A soft silicone valve is pushed over the barbed end of a rigid tube in a pool cleaner, and this clamp keeps it there while the tube stretches it with about 22 N and the water pulses four times a second. The silicone has a groove 32.4 mm in diameter and 4 mm high, between lips of 35.2 mm below and 34.8 mm above. Inside it, the socket measures 28.6 mm over a barb crest that is 29 mm on the tube, 1 mm above the groove's lower face. Valve, tube and clamp together must later slip through a rigid 38 mm throat. It works in chlorinated water; 60,000 are fitted by hand each year.

The tube should do the clamping, so the ring only has to refuse to grow. It is slipped over the soft upper lip first. When the tube then goes in, its barb widens the socket by 0.2 mm a side, and the silicone there, 1.9 mm thick when free, is squeezed to 1.7 mm against the ring. No screw or spring is needed.

The bore is 32.4 mm and the height 4 mm, to fill the groove. The outside is 36.4 mm: a 2 mm wall, with 0.8 mm a side to spare in the 38 mm throat. Acetal is chosen for stiffness, so the ring keeps its size under the silicone's steady push.

A 0.3 mm chamfer leads it over the lip. It is injection moulded, parted at its top face.

The part in build123d (millimetres):

```python
"""Diaphragm ring."""

from build123d import *

RING_H = 4
RING_BORE = 32.4
RING_D = 36.4


def outline(points, plane=Plane.XZ, corners=()):
    """A closed outline; corners lists (index, radius) of those that are rounded. On XZ it is a section to revolve."""
    with BuildSketch() as flat:
        with BuildLine():
            Polyline(points, close=True)
        make_face()
        for index, radius in corners:
            fillet(flat.vertices().sort_by_distance((*points[index], 0))[0], radius)
    return plane * flat.face()


def flat_ring(bore, diameter, height):
    return outline([(bore / 2 + 0.3, 0), (diameter / 2, 0), (diameter / 2, height), (bore / 2, height), (bore / 2, 0.3)])


with BuildPart() as ring:
    revolve(flat_ring(RING_BORE, RING_D, RING_H), Axis.Z)

result = ring.part
```
